- Gives a toy robot's wheel its grip on hard floors and short carpet, indoors.
- Datum: the wheel's axis, mm.
- Wheel: a groove 5 wide with its floor at radius 29.3, between flanges of radius 30.2 and 31.4. Two keyways across the floor, opposite each other, are 4 wide and 0.6 deep.
- The tyre must hold the axle 32 above the floor. Neighbouring pieces begin at radius 33.3.
- Fitted by hand, without glue, and it must not creep round the wheel.
- Loads: 25 N on the floor when a child presses on the toy, and 0.11 N m when the wheel is driven but the tyre is held.
- 200,000 a year.

Grip, and fitting by hand over a flange, both call for something soft and elastic. TPE has that, and is injection moulded like most of the toy's plastics.

The bore's radius is 29.0 mm, 0.3 less than the groove's floor, so the tyre sits stretched by 1%. To get in, it passes the lower flange at 30.2 mm, a stretch of 4%.

Friction alone might let it creep when held. The torque is 0.11 / 0.0293 = 3.8 N at the groove's floor, so two lugs, 4 mm wide and 0.3 mm high, drop into the keyways and share it.

The tread has a radius of 31.7 mm as moulded, and about 32.0 mm once stretched onto the wheel. That is 0.6 mm proud of the larger flange, so only the tyre touches a flat floor. It is 4 mm wide, with 54 cross grooves, 1 mm wide and 0.65 mm deep. The ribs between them, about 2.7 mm wide, give edges to bite on carpet. At least 2.0 mm of material remains under the grooves.

A tread moulded at 32 mm would hold the axle 0.3 mm too high: TPE keeps its volume when stretched, so the tread would go out to √(32² + 29.3² − 29.0²) = 32.3 mm. From 31.7 mm it goes out to √(31.7² + 29.3² − 29.0²) = 32.0 mm, the height that the axle needs.

The part in CadQuery (millimetres):

```python
"""Tyre."""

import cadquery as cq

WHEEL_R = 31.7  # as moulded; 32 once stretched onto the wheel
SEAT_R = 29.3
TYRE_Z = (1, 6)
TREAD_Z = (1.6, 5.6)
TREAD_DEPTH = 0.7
TREADS = 54
TREAD_GAP = 1
TYRE_GRIP, TYRE_KEY = 0.3, (0.6, 4)  # the tyre is stretched on, and keyed by two lugs


def level(z):
    return cq.Workplane("XY", origin=(0, 0, z))


z0, z1 = TYRE_Z
tread_width = TREAD_Z[1] - TREAD_Z[0]

gaps = (
    level(TREAD_Z[0])
    .polarArray(WHEEL_R, 0, 360, TREADS)
    .rect(2 * TREAD_DEPTH - 0.1, TREAD_GAP)
    .extrude(tread_width)
)
tread = level(TREAD_Z[0]).circle(WHEEL_R).extrude(tread_width).cut(gaps)
bore = level(z0).circle(SEAT_R - TYRE_GRIP).extrude(z1 - z0)
lugs = (
    level(z0)
    .pushPoints([(-SEAT_R, 0), (SEAT_R, 0)])
    .rect(2 * TYRE_KEY[0], TYRE_KEY[1])
    .extrude(z1 - z0)
)

tyre = (
    level(z0)
    .circle(WHEEL_R - TREAD_DEPTH)
    .extrude(z1 - z0)
    .union(tread)
    .cut(bore)
    .union(lugs)
)

result = tyre
```
